The last gear in the drive of a robot vacuum cleaner's side brush turns the brush's shaft at 150 rpm. It is driven by a greased nylon pinion of module 0.5 with 11 teeth, shifted by +0.35, at 12.25 mm centres, and must slow it 38 to 11. The shaft has a knurled seat of 4.5 mm that begins at a bevelled shoulder of 4.94 mm; from the start of the seat the pinion's teeth run from 0 to 4.4 mm, where another wheel passes over, the face of the shaft's bush lies 0.3 mm below, and the gear well has a radius of 10.1 mm. The gear carries 0.035 N m in use and 0.12 N m when the brush jams. Two go into each robot, 120,000 a year.

The ratio gives 38 teeth of module 0.5. The pinion's shift of +0.35 is answered with −0.35 here, which keeps the 12.25 mm centres and brings the tip radius to 9.8 mm, inside the well.

I choose acetal because it runs well against a nylon pinion, and mould it, as teeth this small come finished from the tool. The gear is 3.7 mm wide, 0.7 mm clear of the wheel above. A jam puts 120 / 9.5 = 12.6 N on a tooth, about 31 MPa with a form factor of 0.22, as the shift and the backlash leave the tooth only 0.82 mm thick at its root. Acetal yields at about 65 MPa, so it stands this.

The bore is 4.42 mm, a press fit on the knurled seat, with a lead-in at its mouth. That mouth is 4.5 mm wide, no more than the seat, so the foot of the shoulder's bevel stops the gear with its lower face level with the start of the seat. A lead-in 0.3 mm wide all round would open the mouth to 5.02 mm, which slips over the 4.94 mm shoulder and lets the gear go 0.3 mm too far, down onto the bush. At 0.04 mm the lead-in hardly centres the gear; the taper at the shaft's end does that. The press must stop when its force climbs, or the bevel would wedge the hub open. A ring-shaped recess 1.7 mm deep in one face thins the web to 2 mm, so that the rim and hub don't sit on a thick, sinking disc. The gate goes on the floor of this recess, where its stub can't rub; the other face is flat and runs 0.3 mm over the bush.

CAD program (build123d, mm):

```python
"""Brush gear."""

from math import acos, cos, degrees, pi, radians, sin, tan
from build123d import *

L, R = SIDES = (-1, 1)
DRAFT = 1
SHIFT = 0.35
BACKLASH = 0.2
BRUSH_STAGE = (0.5, 11, 38)


def polar(r, angle, at=(0, 0)):
    return at[0] + r * cos(radians(angle)), at[1] + r * sin(radians(angle))


def discs(points, d, bore=0):
    with BuildSketch() as s:
        with Locations(*points):
            Circle(d / 2)
            if bore:
                Circle(bore / 2, mode=Mode.SUBTRACT)
    return s.sketch


def disc(d, bore=0):
    return discs([(0, 0)], d, bore)


def outline(points, r=0, grow=0):
    turn = sum(a[0] * b[1] - b[0] * a[1] for a, b in zip(points, [*points[1:], points[0]]))
    with BuildSketch() as s:
        Polygon(*(points if turn > 0 else points[::-1]), align=None)
        if grow:
            offset(amount=grow, kind=Kind.INTERSECTION)
        if r:
            fillet(s.vertices(), r)
    return s.sketch


def teeth(module, count, shift):
    """Involute spur teeth of 20 degrees, each flank one arc."""
    pitch, alpha = module * count / 2, radians(20)
    base, tip, root = pitch * cos(alpha), pitch + module * (1 + shift), pitch - module * (1.25 - shift)
    start = max(base, root)

    def half(r):
        roll = acos(min(1, base / r))
        return degrees((pi / 2 + 2 * shift * tan(alpha) - BACKLASH / 2) / count + tan(alpha) - alpha - tan(roll) + roll)

    flank = (start, (start + tip) / 2, tip) if start - root > 0.2 else (root, (start + tip) / 2, tip)
    edges = []
    for k in range(count):
        at, step = 360 * k / count, 360 / count
        for way in SIDES:
            edges.append(Edge.make_three_point_arc(*(polar(r, at + way * half(r)) for r in flank)))
            if flank[0] > root:
                edges.append(Edge.make_line(polar(root, at + way * half(root)), polar(start, at + way * half(root))))
        edges.append(Edge.make_line(polar(tip, at - half(tip)), polar(tip, at + half(tip))))
        edges.append(Edge.make_line(polar(root, at + half(root)), polar(root, at + step - half(root))))
    return Face(Wire(edges))


def prisms(sketch, z0, z1, angle=0, on=Plane.XY):
    """The sketch at depth z0 of the plane, extruded to z1 and narrowing that way by the draft angle."""
    solids = []
    for face in sketch.faces():
        solid = Solid.extrude(face.moved(Pos(0, 0, z0)), (0, 0, z1 - z0))
        if angle:
            sides = [f for f in solid.faces() if abs(f.normal_at().Z) < 0.5]
            solid = solid.draft(sides, Plane((0, 0, z0), z_dir=(0, 0, z1 - z0)), angle)
        solids.append(solid.moved(Location(on)))
    return solids


def pad(sketch, z0, z1, angle=0, on=Plane.XY):
    add(prisms(sketch, z0, z1, angle, on))


def pocket(sketch, z0, z1, angle=0, on=Plane.XY):
    add(prisms(sketch, z0, z1, angle, on), mode=Mode.SUBTRACT)


def turned(profile, at=(0, 0), mode=Mode.ADD, span=None):
    """Revolves a profile of (radius, z); span gives the two angles from -Y between which it runs."""
    a0, a1 = span or (0, 360)
    section = Pos(*at) * Rot(0, 0, a0 - 90) * Location(Plane.XZ) * outline(profile).face()
    revolve(section, Axis((*at, 0), (0, 0, 1)), a1 - a0, mode=mode)


def seats(points, d, mouth, floor, angle=0, lead=0.3, flare=0.3):
    """Bores for pins, shafts and bearings, each with a lead-in at its mouth."""
    way, taper = 1 if floor > mouth else -1, (abs(floor - mouth) - lead) * tan(radians(angle))
    with BuildPart() as pin:
        turned([(0, mouth), (d / 2 + flare, mouth), (d / 2, mouth + way * lead), (d / 2 - taper, floor), (0, floor)])
    with Locations(*points):
        add(pin.part, mode=Mode.SUBTRACT)


SEAT_D = 4.5
stage = BRUSH_STAGE
width = 3.7
height = 3.7
seat = SEAT_D

with BuildPart() as p:
    pad(teeth(stage[0], stage[2], -SHIFT), 0, width)
    pocket(disc(stage[0] * (stage[2] - 8), 8.4), width, 2, DRAFT)
    if height > width:
        pad(disc(8.4), width, height, DRAFT)
    seats([(0, 0)], seat - 0.08, 0, height, lead=height / 7, flare=0.04)  # a mouth no wider than the seat, so that the shaft's shoulder stops it

result = p.part
```
